In a prosthetic foot this leaf links the heel end of a plastic sole spring to an upper leaf under the arch, and brings the heel back after each strike of 1,500 N; measure from the sole below the shin's axis, y backward and z up. The upper leaf's underside slopes down toward the toe at 31° through y −59.7, z 34.8, where it has two M5 threads at x ±10 and 22 mm of length to lie against. At the heel the leaf rests on the sole spring at z 6.5 in a pocket 38.2 mm wide with 11 mm corners that ends at y 51, with M4 screws at x ±7, y 42.5, that come up through the sole spring into threads in this leaf, while a rubber wedge fills the space above it from about y −20 to 16; water gets in, and 1,500 are needed a year.

As a bare cantilever from the arch to the heel screws, 92 mm long, this leaf would see 1,500 × 92 / 45 mm³, about 3,000 MPa. No steel lasts at that, so the wedge above has to carry the strike. The leaf is made thin, 2.66 mm, to follow the rubber and lift the heel again.

It lies against the upper leaf for 22 mm, turns over with a 32 mm inside radius, runs down at 36° under the wedge, and levels out with a 25 mm radius onto the sole spring. Its end butts against the pocket, which takes thrust off the screws.

The width is an even 38 mm. Corners are rounded by 5 mm at the arch and 11 mm at the heel, to fit the pocket. It is cut by laser from 42CrMo4, rolled, drilled, tapped M4 for the two heel screws, spring tempered and coated against water. The stretch behind the wedge bends together with the sole spring and needs a fatigue test.

The model, in FreeCAD:

```python
"""Heel spring."""

import math

import FreeCAD as App
import Part
from FreeCAD import Vector

HOUSING_END = -108
HEEL_PITCH = 7  # the sole slopes to suit the shoe's heel
ANKLE_HEIGHT = 164
SHELL_WALL = 2.5
BASE_T = 4
HEEL_SCREWS = [(-7, 42.5), (7, 42.5)]
HEEL_END = 51
FORE_T = 7.94
MIDDLE_T = 2.28
HEEL_T = 2.66
HEEL_W = 38
LEAF_START = 22
LEAF_FLAT = 39
LEAF_SLOPE = 31
LAP = 22
LAP_FREE = 2
HEEL_R = 32
HEEL_LAND_R = 25
HEEL_SLOPE = 36
MIDDLE_R = 50
LAP_BOLT_X = 10
LEAF_CORNER = 5
LEAF_END_R = 11


def sin(degrees):
    return math.sin(math.radians(degrees))


def cos(degrees):
    return math.cos(math.radians(degrees))


def toward(heading):
    """The unit vector at a heading in the YZ plane, from +y towards +z."""
    return Vector(0, cos(heading), sin(heading))


LEAF_Z, BASE_TOP = ANKLE_HEIGHT + HOUSING_END, SHELL_WALL + BASE_T
SIDES = (1, -1)
MOUNT = App.Placement(Vector(0, 0, LEAF_Z), App.Rotation(Vector(1, 0, 0), -HEEL_PITCH))  # where the housing stands on the leaves


def walk(start, heading, runs):
    """Places and headings along a leaf's middle line, after each straight and each bend of runs (straight, turn, middle radius)."""
    path = [(start, heading)]
    for straight, turn, radius in runs:
        here = path[-1][0] + toward(heading) * straight
        path.append((here, heading))
        if turn:
            chord = toward(heading + turn / 2) * (2 * radius * sin(abs(turn) / 2))
            heading += turn
            path.append((here + chord, heading))
    return path


def landed(start, heading, first, second, thickness, end):
    """A leaf that comes down by two bends to lie on the base spring, and runs on to y = end."""
    slope = abs(second[0])
    drop = walk(start, heading, [first, (0, *second)])[-1][0].z - BASE_TOP - thickness / 2
    runs = [first, (drop / sin(slope), *second)]
    return start, heading, [*runs, (abs(end - walk(start, heading, runs)[-1][0].y), 0, 0)]


def leaf_root(depth):
    return MOUNT.multVec(Vector(0, LEAF_START, -depth)), 180 - HEEL_PITCH


MIDDLE_LEAF = (*leaf_root(FORE_T + MIDDLE_T / 2), [(LEAF_FLAT, LEAF_SLOPE + HEEL_PITCH, MIDDLE_R - MIDDLE_T / 2), (LAP_FREE + LAP, 0, 0)])
LAP_END = walk(*MIDDLE_LEAF)[-1][0] + toward(LEAF_SLOPE - 90) * ((MIDDLE_T + HEEL_T) / 2)
HEEL_LEAF = landed(LAP_END, LEAF_SLOPE, (LAP, -LEAF_SLOPE - HEEL_SLOPE, HEEL_R + HEEL_T / 2), (HEEL_SLOPE, HEEL_LAND_R + HEEL_T / 2), HEEL_T, HEEL_END)
LAP_BOLTS = [LAP_END + toward(LEAF_SLOPE) * (LAP / 2) + Vector(side * LAP_BOLT_X, 0, 0) for side in SIDES]


def leaf_face(leaf, beside):
    """The lines and arcs that run so far beside a leaf's middle line, and their two ends."""
    path = [(place + toward(way + 90) * beside, way) for place, way in walk(*leaf)]
    edges = []
    for (a, way), (b, onward) in zip(path, path[1:]):
        if way == onward:
            edges.append(Part.LineSegment(a, b).toShape())
        else:
            chord = b - a
            bulge = Vector(0, chord.z, -chord.y) * (math.tan(math.radians(onward - way) / 4) / 2)
            edges.append(Part.Arc(a, (a + b) * 0.5 + bulge, b).toShape())
    return edges, path[0][0], path[-1][0]


def leaf_sketch(leaf, thickness):
    """A leaf from the side."""
    upper, upper_start, upper_end = leaf_face(leaf, thickness / 2)
    lower, lower_start, lower_end = leaf_face(leaf, -thickness / 2)
    far_end = Part.LineSegment(upper_end, lower_end).toShape()
    near_end = Part.LineSegment(lower_start, upper_start).toShape()
    return Part.Face(Part.Wire([*upper, far_end, *reversed(lower), near_end]))


profile = leaf_sketch(HEEL_LEAF, HEEL_T)
profile.translate(Vector(-HEEL_W / 2, 0, 0))
spring = profile.extrude(Vector(HEEL_W, 0, 0))

for end, radius in ((LAP_END.y, LEAF_CORNER), (HEEL_END, LEAF_END_R)):
    corners = [e for e in spring.Edges if abs(e.Length - HEEL_T) < 0.01 and abs(e.CenterOfMass.y - end) < 0.01]
    spring = spring.makeFillet(radius, corners)

lap_axis = toward(LEAF_SLOPE + 90)
holes = [Part.makeCylinder(5.5 / 2, 2 * HEEL_T, place - lap_axis * HEEL_T, lap_axis) for place in LAP_BOLTS]
holes += [Part.makeCylinder(4 / 2, 3 * HEEL_T, Vector(x, y, BASE_TOP - HEEL_T)) for x, y in HEEL_SCREWS]  # tapped M4

result = spring.cut(holes)
Part.show(result)
```
